Under a rain cover that is open below, a wheel controller board of 84 × 116 × 1.6 mm, with four screw holes at 76 × 108 mm, needs a sealed box closed by a flat lid on a foam gasket 4 mm wide and 4 mm thick. Four cables enter through M16 glands, motor and sensor at one end, supply and control desk at the other, and each gland has a 12 mm thread and a nut 22 mm across flats inside. The box is fixed to a steel base by two M6 threads 234 mm apart on its long centre line, a cover wall stands 63 mm to one side of that line, and five boxes are needed a year.

Five a year rules out a mould, and posts, groove and ears are all wanted in one piece, so it is printed from PA12 powder. The outside is 104 × 170 × 56 mm with 3 mm walls. That leaves 24 mm between the board and each end wall for gland threads, nuts and wires.

The gasket groove is 2.7 mm deep, so the lid squeezes the 4 mm foam by a third and then meets solid plastic. The rim is broadened to 8.5 mm to hold the groove, yet its 87 mm opening still passes the board. The lid's six screws stand in lugs outside the gasket, where they cannot leak. The lugs end 3.5 mm from the cover wall.

Four posts lift the board 8 mm, clear of any water on the floor. The gland holes are centred 20 mm up, so the nuts clear the floor. Two 6 mm ears reach the base's threads.

CAD program (CadQuery, mm):

```python
"""Control case."""

import cadquery as cq

SIDES = (-1, 1)  # the two directions along x or y
CLEAR = {3: 3.4, 4: 4.5, 5: 5.5, 6: 6.6, 8: 9, 10: 11, 12: 13.5}  # ISO 273 clearance holes
PLATE = 6
CASE = (104, 170, 56)
CASE_WALL = 3
CASE_R = 8
CASE_EAR = 32
CASE_RIM = (8.5, 6)
LID_LUG = (10, 16)
LID_SCREW_OUT = 2.5
LID_SCREW_PITCH = 70
GASKET_W = 4
GASKET_IN = 2
GASKET_SUNK = 2.7
GLAND_X = 28
GLAND_Z = 20
GLAND_D = 16
CASE_GLANDS = [(-GLAND_X, -1), (GLAND_X, -1), (-GLAND_X, 1), (GLAND_X / 2, 1)]  # motor, sensor, supply, control desk
BOARD_HOLES = (76, 108)
BOARD_Z = 11


def lid_screws(size):
    return [(x * (size[0] / 2 + LID_SCREW_OUT), y * LID_SCREW_PITCH) for x in SIDES for y in (-1, 0, 1)]


BOARD_SCREWS = [(x * BOARD_HOLES[0] / 2, y * BOARD_HOLES[1] / 2) for x in SIDES for y in SIDES]


def rounded_block(size, inset, r, z, height):
    """A block with rounded corners, inset from the outline of the case."""
    outline = cq.Sketch().rect(size[0] - 2 * inset, size[1] - 2 * inset).vertices().fillet(r)
    return cq.Workplane("XY", origin=(0, 0, z)).placeSketch(outline).extrude(height)


def gasket_groove(size, play=0):
    outer, inner = (
        rounded_block(size, inset, CASE_R - inset, size[2], -GASKET_SUNK)
        for inset in (GASKET_IN - play, GASKET_IN + GASKET_W + play)
    )
    return outer.cut(inner)


def lid_lugs(size):
    """The screws stand in lugs outside the gasket."""
    return (
        cq.Workplane("XY", origin=(0, 0, size[2]))
        .rarray(1, LID_SCREW_PITCH, 1, 3)
        .slot2D(size[0] + 2 * LID_SCREW_OUT + LID_LUG[0], LID_LUG[0])
        .extrude(-LID_LUG[1])
    )


def sealed_case(size, glands):
    """An open box with a groove for its gasket; glands are (x, end)."""
    _, length, h = size
    case = (
        rounded_block(size, 0, CASE_R, 0, h)
        .union(lid_lugs(size))
        .cut(rounded_block(size, CASE_WALL, CASE_R - CASE_WALL, CASE_WALL, h - CASE_WALL - CASE_RIM[1]))
        .cut(rounded_block(size, CASE_RIM[0], 1, h, -CASE_RIM[1]))  # a broad rim for the gasket
        .cut(gasket_groove(size, 0.4))
        .cut(
            cq.Workplane("XY", origin=(0, 0, h))
            .pushPoints(lid_screws(size))
            .circle(1.4)
            .extrude(-(LID_LUG[1] - 2))
        )
    )
    for x, end in glands:
        case = case.cut(
            cq.Workplane("XZ", origin=(x, end * length / 2, GLAND_Z))
            .circle(GLAND_D / 2 + 0.2)
            .extrude(2 * CASE_WALL, both=True)
        )
    return case


w, length, _ = CASE

posts = cq.Workplane("XY").pushPoints(BOARD_SCREWS).circle(3.6).extrude(BOARD_Z)
post_holes = (
    cq.Workplane("XY", origin=(0, 0, BOARD_Z))
    .pushPoints(BOARD_SCREWS)
    .circle(1.15)
    .extrude(-(BOARD_Z - 1.5))
)

ears = (
    cq.Workplane("XY")
    .slot2D(length + 2 * CASE_EAR + 20, 20, 90)
    .extrude(PLATE)
    .cut(
        cq.Workplane("XY")
        .rarray(1, length + 2 * CASE_EAR, 1, 2)
        .circle(CLEAR[6] / 2)
        .extrude(PLATE)
    )
    .cut(cq.Workplane("XY").rect(w, length - 2).extrude(PLATE))
)

result = sealed_case(CASE, CASE_GLANDS).union(posts).cut(post_holes).union(ears)
```
